This cover closes the right wheel's well in a robot vacuum and holds the wheel's swinging arm down; 200,000 a year. Datum: the floor under the robot's centre; x forward, z up, "out" to the right.

Chassis walls 2.5 thick end at z 46, with inner faces at out 109 and 147.3, at x −46 behind the tyre and, outboard of 130.6, at x −38 behind the arm. Bosses for 2.9 mm screws stand at x/out 70.5/113, −53/122 and 8/102.

The arm pivots at x 43.7, z 46, on a 35 mm barrel through the inner wall and a 10 mm stub through the outer one. The tyre (radius 34, out 111.5 to 129.5) has its axle at x −9, z 34. Outboard of it, the arm's round end, 27 mm in radius, must stop there, with up to 100 N.

A spring pulls forward with 16 N from x −30, out 141.8, z 68.2 to a hook on the arm. A microswitch, 5.8 thick and 12.8 long from side to side, with two 2 mm holes, 6.5 apart, sits at x 40, out 118.5, z 67.5. Cover ribs, 1.5 thick, start at z 73.5; those nearest the switch run at out 112, x 30 and x 62, and between them the ceiling is at z 76.

One moulding does four jobs: lid of the well, upper half of both pivot bearings, arm stop and spring anchor. PA6-GF30 is stiff enough for the stop and tough at the snap-shaped post.

The roof steps with what lies beneath. Inside it is at z 69.5 over the tyre, 65.5 over the motor barrel and exactly 61 over the arm, where 34 + 27 makes the stop. Side walls are 2.5 mm thick and continue the chassis's; beside the window the outer one thins to 1.35 mm at its top. A window lets the arm's hook swing out.

The spring's post is 3 × 3 mm at its root. With 16 N acting 4.7 mm up, it sees 17 MPa; a barb keeps the spring's end on. Two studs are heat-staked over the switch; their heads reach z 74.3, between the cover's ribs and 0.95 mm clear of the nearest. The switch's inboard end, its top at z 73.3, lies under that rib with only 0.2 mm to spare; moulding tolerances can use that up, so the gap needs a check on the first parts.

Three ears, 2.5 mm thick, take the screws. All three lie inboard of the stop, so a hard landing pries at them, which needs a test. Window, saddles and post are formed by the two mould halves alone, on faces that lean 3°.

The part in build123d (millimetres):

```python
"""Right hood, drawn as the left one and then mirrored. Y points left, so "out" is -Y in the result."""

import math
from build123d import *

SIDES = (1, -1)  # left, right
WALL = 2.5
THIN = 2
DRAFT = 0.6
COVE = 1
CASE_COVE = 0.8
SHUT_OFF = 3
SMALL, LARGE = 2.2, 2.9  # thread-forming screws
CLEAR = {SMALL: 2.5, LARGE: 3.2}
HEIGHT = 79
MODULE = 0.6
PINION_T = 12
CLUSTER_T = 40
WHEEL_T = 64


def apart(teeth, other=PINION_T):
    return MODULE * (teeth + other) / 2


def polar(r, angle, centre=(0, 0)):
    return centre[0] + r * math.cos(math.radians(angle)), centre[1] + r * math.sin(math.radians(angle))


TYRE_R = 34
AXLE_X = -9
ARM_Y = 130
ARM_DISC_R = 27
BARREL_R = 18
PIVOT_Z = 46
DROP = 25
TRUNNION_D = 10
WHEEL_TRAIN = [(0, 0), (apart(CLUSTER_T), 0), (2 * apart(CLUSTER_T), 0), (2 * apart(CLUSTER_T) + apart(WHEEL_T), 0)]
ARM = WHEEL_TRAIN[-1][0]
ARM_UP, ARM_DOWN = (math.degrees(math.asin((PIVOT_Z - TYRE_R + drop) / ARM)) for drop in (0, DROP))
PIVOT_X = AXLE_X + ARM * math.cos(math.radians(ARM_UP))
WELL_Y, WELL_REAR = (109, 130.6, 147.3), (-46, -38)
HOOD_SCREWS, HOOD_STEP = [(70.5, 113), (-53, 122), (8, 102)], 67.5
HOOK_R, HOOK_LEAN, HOOK_Y, WHEEL_SPRING = 23, 15, 141.8, dict(wire=0.8, outer=7, fitted=80)
HOOK = polar(HOOK_R, 90 - HOOK_LEAN, (PIVOT_X, PIVOT_Z))
DROP_SWITCH = (40, 118.5)


def rect(x0, x1, y0, y1, r=0):
    with BuildSketch() as outline, Locations(((x0 + x1) / 2, (y0 + y1) / 2)):
        RectangleRounded(abs(x1 - x0), abs(y1 - y0), r) if r else Rectangle(abs(x1 - x0), abs(y1 - y0))
    return outline.sketch


def box(length, width, *places, r=0):
    return merged([rect(x - length / 2, x + length / 2, y - width / 2, y + width / 2, r) for x, y in places or [(0, 0)]])


def disc(d, *places):
    with BuildSketch() as outline, Locations(*places or [(0, 0)]):
        Circle(d / 2)
    return outline.sketch


def poly(*points):
    """A closed outline; an entry of four numbers is an arc through the first point to the second."""
    edges, here = [], points[-1][-2:]
    for point in points:
        edges.append(Edge.make_line(here, point) if len(point) == 2 else Edge.make_three_point_arc(here, point[:2], point[2:]))
        here = point[-2:]
    face = Face(Wire(edges))
    return Sketch([face if face.normal_at().Z > 0 else -face])


def merged(outlines):
    with BuildSketch() as outline:
        add([face for each in outlines for face in each.faces()])
    return outline.sketch


def prism(outline, z0, z1, draft=DRAFT, on=Plane.XY):
    """The outline at z0, drawn to z1 and narrowing by the draft (widening, if that is negative)."""
    base = on.offset(z0)
    way, solids = base.z_dir * (z1 - z0), []
    for face in outline.faces():
        solid = Solid.extrude(base * face, way)
        walls = [wall for wall in solid.faces() if abs(wall.normal_at().dot(base.z_dir)) < 0.5]
        solids.append(solid.draft(walls, Plane(base.origin, z_dir=way), draft) if draft else solid)
    return Part(solids)


def across(profile, y0, y1):
    """A profile in X and Z, drawn along Y."""
    return prism(profile, -y0, -y1, 0, Plane.XZ)


def pad(outline, z0, z1, draft=DRAFT, on=Plane.XY):
    add(prism(outline, z0, z1, draft, on))


def pocket(outline, z0, z1, draft=DRAFT, on=Plane.XY):
    cut(prism(outline, z0, z1, draft, on))


def cut(*solids):
    add(list(solids), mode=Mode.SUBTRACT)


def corners(solid, inside, where):
    """The edges at which two faces meet in a sharp inside corner, or in a sharp outside one."""
    first, sharp = {}, []
    for face in solid.faces():
        for edge in filter(where, face.edges()):
            normal = face.normal_at(edge @ 0.5)
            other = first.setdefault(edge, normal)
            if other.get_angle(normal) > 30 and (other.cross(normal).dot(edge % 0.5) > 0) == inside:
                sharp.append(edge)
    return sharp


def eased(solid, r, where=lambda edge: True):
    """The solid with its outside corners rounded; cut from a piece, it leaves round inside ones."""
    solid = solid.solid()
    return solid.fillet(r, corners(solid, False, where))


def level(*heights):
    """Picks the edges that lie at one of those heights."""
    return lambda edge: any(all(abs((edge @ t).Z - z) < 0.01 for t in (0, 0.5, 1)) for z in heights)


def off_level(*heights):
    return lambda edge: not level(*heights)(edge)


def holes(d, places, z0, z1):
    pocket(disc(d, *places), z0, z1, 0)


def studs(places, seat, through, staked):
    """Studs that pass through a board or a switch and are heat-staked over it."""
    way, end = math.copysign(1, through), seat + through
    pad(disc(1.9, *places), seat, end if staked else end + 3 * way)
    if staked:
        pad(disc(3.1, *places), end, end + way, 0)


def hook_span(root, width):
    """The room between a snap arm's sides, which lean, as the mould's halves shut beside them."""
    half = width / 2 + 3 * math.tan(math.radians(SHUT_OFF))
    return prism(rect(-9, 9, -half, half), root - 3, root + 15, SHUT_OFF)


def hook(root, catch, width, arm=1.3, barb=0.55, ramp=0):
    """An upright snap arm whose barb points along +X; with a ramp under the barb, a pull frees it."""
    nose = catch + barb * ramp
    top = nose + 2.4
    return prism(rect(-arm - 0.1, barb + 0.1, -width, width), root, top) & hook_span(root, width) & across(poly((-9, root), (9, root), (barb, nose), (barb, nose + 0.5), (-0.3, top), (-9, top)), -width, width)


def hook_window(root, catch, width, barb=0.55, ramp=0):
    """The way by which the mould reaches under the barb."""
    front, back = (prism(rect(x0, x1, -width, width), catch + 2 * ramp, root - 3, -lean) for x0, x1, lean in ((-1, barb + 0.8, SHUT_OFF), (0, 9, DRAFT)))
    window = front & back & hook_span(root, width)
    return window & across(poly((-1, root - 4), (2, root - 4), (2, catch + 2 * ramp), (-1, catch - ramp)), -width, width) if ramp else window


def mirrored(piece, about=Plane.XZ):
    with BuildPart() as other:
        add(piece)
        mirror(about=about, mode=Mode.REPLACE)
    return other.part


def switch_pegs(place, z, staked):
    studs([(place[0], place[1] + side * 3.25) for side in SIDES], z, 5.8, staked)


def hood_window():
    """Where the arm's hook and pivot stand out of the hood."""
    return prism(rect(25, 80, ARM_Y + 0.4, WELL_Y[2]) + rect(PIVOT_X + 9, 80, ARM_Y, 160), PIVOT_Z - 1, HEIGHT, -SHUT_OFF)


def hood_saddles():
    seats = ((2 * BARREL_R - 0.4, WELL_Y[0] - WALL / 2), (TRUNNION_D + 0.3, WELL_Y[2] + WALL / 2))
    return [across(disc(d, (PIVOT_X, PIVOT_Z)), y - 4, y + 4) & prism(box(60, 6, (PIVOT_X, y)), PIVOT_Z - 1, HEIGHT, SHUT_OFF) for d, y in seats]


HOOD_POST = Pos(HOOK[0] - WHEEL_SPRING["fitted"] + 0.95, HOOK_Y) * Rot(0, 0, 180)
ARM_STOP = TYRE_R + ARM_DISC_R  # the upper stop


def hood_post_window():
    return HOOD_POST * hook_window(ARM_STOP + WALL, HOOK[1] + 0.9, 3, 1.5)


staked = True
side = -1
staked = staked

rear, arm_rear, front, roof = WELL_REAR[0], WELL_REAR[1], PIVOT_X + 20, 2 * TYRE_R + 1.5
inboard, step, outboard = WELL_Y
ears = merged([disc(8, *HOOD_SCREWS), rect(front, HOOD_SCREWS[0][0], 109, 117), rect(HOOD_SCREWS[1][0], rear, 118, 126), rect(4, 12, HOOD_SCREWS[2][1], inboard)])
with BuildPart() as hood:
    pad(rect(rear - WALL, 23, inboard - WALL, step + WALL), PIVOT_Z, roof + THIN)
    pad(rect(20, front + WALL, inboard - WALL, step + WALL), PIVOT_Z, HOOD_STEP)
    pad(rect(arm_rear - WALL, front, step, outboard + WALL), PIVOT_Z, ARM_STOP + WALL)
    fillet(corners(hood.part, True, level(HOOD_STEP, ARM_STOP + WALL)), COVE)
    pad(ears, PIVOT_Z, PIVOT_Z + WALL, 0)
    rooms = (rect(rear, 21, inboard, step), roof), (rect(15, front, inboard, step), HOOD_STEP - THIN), (rect(arm_rear, front - 1, step - 4, outboard), ARM_STOP)
    cut(*[eased(prism(plan, PIVOT_Z, top), CASE_COVE, off_level(PIVOT_Z)) for plan, top in rooms])
    add(HOOD_POST * hook(ARM_STOP + WALL, HOOK[1] + 0.9, 3, 2.9, 1.5))
    cut(hood_window(), hood_post_window(), *hood_saddles())
    switch_pegs(DROP_SWITCH, HOOD_STEP, staked)
    holes(CLEAR[LARGE], HOOD_SCREWS, PIVOT_Z, PIVOT_Z + WALL)

result = hood.part if side > 0 else mirrored(hood.part)
```
